A grease line must be relieved at 276 bar if it blocks, and the operator must see that it has happened. We need the housing and seat of that valve.

- It screws into a steel block: M10 x 1, 9.5 mm deep, sealed by a flat ring 10.2 mm inside and 13.5 mm outside.
- The closing element is a 3 mm hardened ball. Behind it come a guide 6.3 mm across and a spring 6 mm across, which presses with 49 N while the valve is shut.
- A closed cap holds the spring. It has an M10 x 1 thread 5.5 mm deep, then a plain 9 mm bore to its floor at 7 mm. The floor must land on this part 18.5 mm from the seat's edge, so that turning the cap cannot change the setting.
- Escaping grease must come out in plain view.
- The seat must survive repeated opening.
- Outdoors, -25 to 70 °C.
- Needed: 4,000 a year, two per pump.

The spring's 49 N and the opening pressure fix the seat: 49 / 27.6 = 1.77 mm², a hole of 1.5 mm. A 3 mm hole would need 195 N.

A 3 mm drilling brings the grease up the threaded stud, and only the last few millimetres narrow to 1.5 mm. Round the seat is a flat land, 3 mm across, that can be lapped. The ball strikes here, so I use 16MnCr5 and case-harden the seat; the threads stay soft, so they do not turn brittle.

Above the seat a 6.5 mm bore takes the guide and spring. A 2.5 mm vent leaves it through a flat of the 15 mm hexagon, beside the ball, where grease shows at once.

The body ends 18.5 mm above the seat, and the cap's floor stops there. The last 2.5 mm is a plain nose 8.5 mm across, because the cap's thread ends short of its floor.

All of this lies round one axis except the vent and the flats, so it is turned from hexagon bar. It is zinc-plated for outdoor use.

CAD program (FreeCAD, mm):

```python
"""Relief body."""

import FreeCAD as App
import Part
from FreeCAD import Vector
from math import cos, radians, sin, tan

M10 = (10, 1, 9)
DRILL_ANGLE = 140
POINT = 0.5 / tan(radians(DRILL_ANGLE / 2))  # length of a drill's point, in diameters
WAY_D = 3
RELIEF_AF = 15
RELIEF_D = 12
RELIEF_HEX = (4, 10.5)
RELIEF_NECK = 14.5
CAP_Z = 16.5
VENT_D = 2.5
RELIEF_STUD = 8
RELIEF_SEAT = 1.5
RELIEF_SEAT_Z = 5
RELIEF_BORE = 6.5
RELIEF_WAY_Z = 1
RELIEF_CONE_Z = 6
RELIEF_NOSE = 2.5
CAP_DEEP = 7
RELIEF_H = CAP_Z + CAP_DEEP


def stud(thread, length):
    """A male thread under a shoulder at z = 0, with its chamfer and relief."""
    d, pitch, _ = thread
    root, relief = d - 1.5 * pitch, 1.5 * pitch
    return [(root, -length), (d, 0.75 * pitch - length), (d, -relief), (root, -relief), (root, 0)]


RELIEF_FOOT = [*stud(M10, RELIEF_STUD), (RELIEF_D, 0), (RELIEF_D, RELIEF_HEX[0]),
               (RELIEF_AF - 0.5, RELIEF_HEX[0]), (RELIEF_AF + 3, RELIEF_HEX[0] + 1)]
RELIEF_TOP = [(RELIEF_AF + 3, RELIEF_HEX[1] - 1), (RELIEF_AF - 0.5, RELIEF_HEX[1]), (RELIEF_D, RELIEF_HEX[1]),
              (RELIEF_D, RELIEF_NECK - 1), (M10[0], RELIEF_NECK), (M10[0], RELIEF_H - RELIEF_NOSE - 0.75),
              (8.5, RELIEF_H - RELIEF_NOSE), (8.5, RELIEF_H)]


def half(outline):
    """The half section of a round outline."""
    points = [Vector(0, 0, outline[0][1]), *[Vector(d / 2, 0, z) for d, z in outline if d],
              Vector(0, 0, outline[-1][1])]
    return Part.Face(Part.makePolygon(points + points[:1]))


def turned(outline):
    return half(outline).revolve(Vector(0, 0, 0), Vector(0, 0, 1), 360)


def drill(mouth, d, depth, point=POINT):
    """Drills from a location along its -z."""
    hole = turned([(0, -depth - d * point), (d, -depth), (d, 0)])
    return hole.transformed(mouth.toMatrix())


def hexagon(flats, z0, z1):
    r = flats / 2 / cos(radians(30))
    points = [Vector(r * cos(radians(a)), r * sin(radians(a)), z0) for a in range(0, 360, 60)]
    return Part.Face(Part.makePolygon(points + points[:1])).extrude(Vector(0, 0, z1 - z0))


bottom = App.Placement(Vector(0, 0, -RELIEF_STUD), App.Rotation(Vector(1, 0, 0), 180))
top = App.Placement(Vector(0, 0, RELIEF_H), App.Rotation())
side = App.Placement(Vector(0, -RELIEF_AF / 2, sum(RELIEF_HEX) / 2), App.Rotation(Vector(1, 0, 0), 90))

valve = turned(RELIEF_FOOT + RELIEF_TOP)
valve = valve.common(hexagon(RELIEF_AF, -RELIEF_STUD, RELIEF_H))
valve = valve.cut(Part.makeCylinder(RELIEF_SEAT / 2, RELIEF_STUD + RELIEF_H, Vector(0, 0, -RELIEF_STUD)))
valve = valve.cut(drill(bottom, WAY_D, RELIEF_STUD + RELIEF_WAY_Z))
valve = valve.cut(drill(top, RELIEF_BORE, RELIEF_H - RELIEF_CONE_Z))
valve = valve.cut(drill(top, WAY_D, RELIEF_H - RELIEF_SEAT_Z, 0))  # the lapped land round the seat
valve = valve.cut(drill(side, VENT_D, RELIEF_AF / 2))

result = valve
Part.show(result)
```
